Operators of a tank-lifting tool need somewhere to hang a leak-test cap between uses.

- The cap has an 80 mm body under a 100 mm rim. Its hose, 20 mm thick, leaves the body sideways and must slip in without being unplugged.
- The holder fixes to the side of a 76.2 mm square column, which is flat over its middle 60 mm. The cap's axis is vertical, 67.9 mm out from that face.
- Two M4 threads in the column lie 28 mm apart, level with each other, 50 mm below the height at which the cap's rim must rest, and centred on the cap's axis.
- The operator stands to the rear and reaches in from outside.
- Load: 100 N downward if a hand rests on it.
- Dusty workshop air; handled daily.
- Ten a year.

One piece of 5 mm S355 sheet does the job: a flat open ring, with a leg bent down against the column. Laser and press brake need no tooling of their own at ten a year.

The ring's bore is 88 mm, 8 mm over the cap's body, and its 16 mm wide band carries the rim. A 30 mm gap passes the hose. It points away from the column and 30° to the rear, toward the operator's hand. The gap's corners are rounded to 3 mm.

Neck and leg are 52 mm wide. A hand weighs most at the tip of the ring's longer arm. There 100 N twists the arm's 16 x 5 mm section with 10.2 N m where it leaves the neck: about 94 MPa in shear, or 165 MPa together with the bending, against a yield of 355 MPa. The leg bends with 11.9 N m over 179 mm³ across its screw holes, about 66 MPa. The leg reaches 23 mm below its screws, and that heel limits the pull to about 260 N a screw.

The model, in build123d:

```python
"""Ring holder.

The origin is on the cap's axis at the ring's underside, 5 mm below the height at which the rim rests.
z points up, y to the rear, and x to the column, whose face is at x = 67.9. RING_X runs to the column's middle.
"""

from build123d import *

RIGHT = (1, 0, 0)
SIDES = (-1, 1)
CLEAR = {4: 4.5, 5: 5.5, 6: 6.6, 8: 9, 10: 11, 12: 13.5}
COLUMN = 76.2
RING_X = 106
RING_OUTER = 60
RING_INNER = 44
RING_T = 5
RING_NECK, RING_LEG, RING_BEND_R, RING_GAP, RING_GAP_ANGLE, RING_TIP_R = 52, 68, 8.5, 30, 150, 3
RING_REACH = RING_X - COLUMN / 2
RING_NECK_END = RING_REACH - RING_T - RING_BEND_R
RING_SCREWS = [(s * 14, -45) for s in SIDES]


def facing(direction, *points):
    return Locations(*[Plane(p, z_dir=direction).location for p in points])


def bent_section(points, radius, thickness, plane):
    """Sheet that lies left of a bent line, with that radius along the line."""
    with BuildSketch(plane) as section:
        with BuildLine():
            FilletPolyline(*points, radius=radius)
            offset(amount=thickness, side=Side.LEFT)
        make_face()
    return section.sketch


def ring_outline(reach):
    """The open ring, and its neck out to that distance."""
    with BuildSketch() as outline:
        Circle(RING_OUTER)
        split(bisect_by=Plane.YZ.offset(RING_NECK_END), keep=Keep.BOTTOM)
        Rectangle(reach, RING_NECK, align=(Align.MIN, Align.CENTER))
        Circle(RING_INNER, mode=Mode.SUBTRACT)
        Rectangle(2 * RING_OUTER, RING_GAP, rotation=RING_GAP_ANGLE, align=(Align.MIN, Align.CENTER), mode=Mode.SUBTRACT)
        fillet(outline.vertices().filter_by(lambda v: v.X < 0), RING_TIP_R)
    return outline.sketch


with BuildPart() as holder:
    extrude(ring_outline(RING_NECK_END), RING_T)
    leg = [(RING_NECK_END - RING_T, 0), (RING_REACH - RING_T, 0), (RING_REACH - RING_T, -RING_LEG)]
    extrude(bent_section(leg, RING_BEND_R, RING_T, Plane.XZ), RING_NECK / 2, both=True)
    with facing(RIGHT, *[(RING_REACH, y, z) for y, z in RING_SCREWS]):
        Hole(CLEAR[4] / 2, 2 * RING_T)

result = holder.part
```
